A seal is needed between the suction duct of a robot vacuum and the dust bin that drops onto it. Coordinates from the floor under the robot's centre, y forward.

The duct ends in a flat top at z 24, x ±37.6, y 35.4 to 51.6. Its opening is x ±32, y 39 to 48, with 2 mm corners. The bin's flat underside comes to z 26.2, or up to 0.2 mm higher. The bin's opening is x ±33, y 39 to 48.6, also with 2 mm corners, and its front edge is at y 50.5.

The bin moves straight up and down and is lifted out after most runs. The lid above holds it down, but the seal should push back with less than 3 N. Suction is 1 kPa; dust and hair pass through. One per robot, 50,000 a year.

With 2.2 to 2.4 mm to fill and little force allowed, very soft EPDM foam with semi-closed cells is the choice. Open-cell foam, squeezed so little, would let air through. At 3 mm thick it is squeezed by 20 to 27%, so it still seals when the bin sits slightly high.

The ring measures 69 × 14 mm outside. That puts its front edge at y 50.5, level with the bin's; any further forward it would have nothing to press on. Its opening is 63 × 8 mm, half a millimetre inside the duct's edge all round.

The bin touches about 320 mm² of it. At some 4 kPa for this foam that gives 1.3 N, under half the limit. The narrowest contact is 1.3 mm, at the two front corners; at the ends it is 1.5 mm.

It is a flat ring with no detail in its thickness, so it is die-cut from sheet. It is glued to the duct, where it stays when the bin is lifted out.

The model, in FreeCAD:

```python
"""Duct gasket, unsqueezed. z = 0 is the duct's top, 24 above the floor; x and y are as in the brief."""

import math

import FreeCAD as App
import Part
from FreeCAD import Vector

DUCT = (32, 39, 48)


def rect(x0, x1, y0, y1, r):
    k = r * (1 - math.sqrt(0.5))
    edges = [
        Part.LineSegment(Vector(x0 + r, y0, 0), Vector(x1 - r, y0, 0)),
        Part.Arc(Vector(x1 - r, y0, 0), Vector(x1 - k, y0 + k, 0), Vector(x1, y0 + r, 0)),
        Part.LineSegment(Vector(x1, y0 + r, 0), Vector(x1, y1 - r, 0)),
        Part.Arc(Vector(x1, y1 - r, 0), Vector(x1 - k, y1 - k, 0), Vector(x1 - r, y1, 0)),
        Part.LineSegment(Vector(x1 - r, y1, 0), Vector(x0 + r, y1, 0)),
        Part.Arc(Vector(x0 + r, y1, 0), Vector(x0 + k, y1 - k, 0), Vector(x0, y1 - r, 0)),
        Part.LineSegment(Vector(x0, y1 - r, 0), Vector(x0, y0 + r, 0)),
        Part.Arc(Vector(x0, y0 + r, 0), Vector(x0 + k, y0 + k, 0), Vector(x0 + r, y0, 0)),
    ]
    return Part.Face(Part.Wire([e.toShape() for e in edges]))


def centred(size, grow, r):
    """A rectangle that is symmetric about y, from (half width, rear, front)."""
    return rect(-size[0] - grow, size[0] + grow, size[1] - grow, size[2] + grow, r + grow)


outline = centred(DUCT, 2.5, 2)
opening = centred(DUCT, -0.5, 2)
thickness = 3

sheet = outline.extrude(Vector(0, 0, thickness))
sheet = sheet.cut(opening.extrude(Vector(0, 0, thickness)))

result = sheet
Part.show(result)
```
